This piece links the fork at the top of a platform leg to a bearing bracket under the moving ring. Take the fork pin's axis as zero, and measure along the bracket's bore, which is square to the pin.

The pin is 14 mm thick, in a fork with a 21.2 mm slot. The bracket has two plain flanged bushes of 18 mm bore; their outer faces lie at 36 and 74 mm. The fork swings 50° toward the bracket and 60° away, and the piece itself turns by ±82° in the bracket, slowly.

The leg can push or pull with 4.1 kN in any direction square to the pin. At assembly the piece has to slide through the fork's slot, from the far side, into the bracket. End play should be about 0.1 mm. It is used indoors; 300 a year.

The load hangs outside the bracket, so bending decides. At the middle of the first bush, 42 mm from the pin, 4.1 kN gives 171 N m, about 300 MPa in an 18 mm shank. That calls for 42CrMo4.

The shank is turned, and the eye is milled from the 35 mm head, half from each side. The whole front is 19 mm wide, so the piece slides through the 21.2 mm slot. The eye has a 16 mm bore for two flanged bushes; with their flanges it fills 21 mm of the slot.

A shoulder at 36 mm bears on the first bush. The journal ends at 74.1 mm, so a washer clamped against its end leaves 0.1 mm of play. A 2 mm land centres that washer, and an M12 thread takes a self-locking nut.

An undercut at the shoulder lets the bush's flange seat flat.

The part in OpenSCAD (millimetres):

```openscad
// Swivel. The origin is the middle of the fork pin, which lies along y; the shank points to +z. All of it passes between the fork's cheeks.

$fn = 96;
eps = 0.01;

LEAD_IN = 0.5;  // chamfer on bores, spigots and shaft ends
RUN = 0.04;  // taken off a shaft that runs or slips in its bore
END_PLAY = 0.1;  // of a shaft between two flanged bushes
RELIEF_W = 3;  // groove in which a thread ends
UNDERCUT_W = 1.5;  // at a shoulder that must seat flat
UNDERCUT_H = 0.3;
EYE_W = 19;
EYE_R = 13;
BUSH_D = 16;
BUSH_FLANGE_T = 1;
SWIVEL_REACH = 55;
BRACKET_W = 36;
SWIVEL_EYE_L = 33;
SWIVEL_COLLAR_D = 25;
SWIVEL_HEAD_D = 35;
SWIVEL_BACK = -EYE_R - 1;
SWIVEL_D = 18;
SWIVEL_THREAD = [12, 1.75];  // diameter, pitch
SWIVEL_TAIL_L = 20;
SWIVEL_LAND = 2;
SWIVEL_CONE_Z = SWIVEL_EYE_L - (SWIVEL_HEAD_D - SWIVEL_COLLAR_D) / 2;
SWIVEL_SHOULDER = SWIVEL_REACH - BRACKET_W / 2 - BUSH_FLANGE_T;
SWIVEL_JOURNAL_END = SWIVEL_REACH + BRACKET_W / 2 + BUSH_FLANGE_T + END_PLAY;
SWIVEL_LAND_END = SWIVEL_JOURNAL_END + SWIVEL_LAND;
SWIVEL_END = SWIVEL_JOURNAL_END + SWIVEL_TAIL_L;

// Radius of the groove in which an outside thread ends.
function relief(thread) = thread[0] / 2 - 0.75 * thread[1];

module swivel_eye_outline() {
    circle(EYE_R);
    translate([-EYE_R, 0])
        square([2 * EYE_R, SWIVEL_SHOULDER + 1]);
}

// The turned head from which the eye is milled.
module swivel_head() {
    rotate_extrude()
        polygon([
            [0, SWIVEL_BACK],
            [SWIVEL_HEAD_D / 2, SWIVEL_BACK],
            [SWIVEL_HEAD_D / 2, SWIVEL_CONE_Z],
            [SWIVEL_COLLAR_D / 2, SWIVEL_EYE_L],
            [SWIVEL_COLLAR_D / 2, SWIVEL_SHOULDER],
            [0, SWIVEL_SHOULDER]
        ]);
}

// The turned shank, rooted in the eye.
module swivel_shank() {
    r = (SWIVEL_D - RUN) / 2;
    thread_r = SWIVEL_THREAD[0] / 2;
    relief_r = relief(SWIVEL_THREAD);
    end = SWIVEL_JOURNAL_END;
    land = SWIVEL_LAND_END;
    tip = 1;  // chamfer on the thread's end

    rotate_extrude()
        polygon([
            [0, SWIVEL_SHOULDER - 1],
            [r - UNDERCUT_H, SWIVEL_SHOULDER - 1],
            [r - UNDERCUT_H, SWIVEL_SHOULDER + UNDERCUT_W],
            [r, SWIVEL_SHOULDER + UNDERCUT_W],
            [r, end - LEAD_IN],
            [r - LEAD_IN, end],
            [thread_r, end],
            [thread_r, land],
            [relief_r, land],
            [relief_r, land + RELIEF_W],
            [thread_r, land + RELIEF_W],
            [thread_r, SWIVEL_END - tip],
            [thread_r - tip, SWIVEL_END],
            [0, SWIVEL_END]
        ]);
}

// The bore for the bushes, chamfered at both mouths.
module swivel_bore() {
    r = BUSH_D / 2;
    y = EYE_W / 2;

    rotate([90, 0, 0])
        rotate_extrude()
            polygon([
                [0, -y - eps],
                [r + LEAD_IN + eps, -y - eps],
                [r, -y + LEAD_IN],
                [r, y - LEAD_IN],
                [r + LEAD_IN + eps, y + eps],
                [0, y + eps]
            ]);
}

module swivel() {
    difference() {
        union() {
            intersection() {
                rotate([90, 0, 0])
                    linear_extrude(EYE_W, center = true)
                        swivel_eye_outline();
                swivel_head();
            }
            swivel_shank();
        }
        swivel_bore();
    }
}

swivel();
```
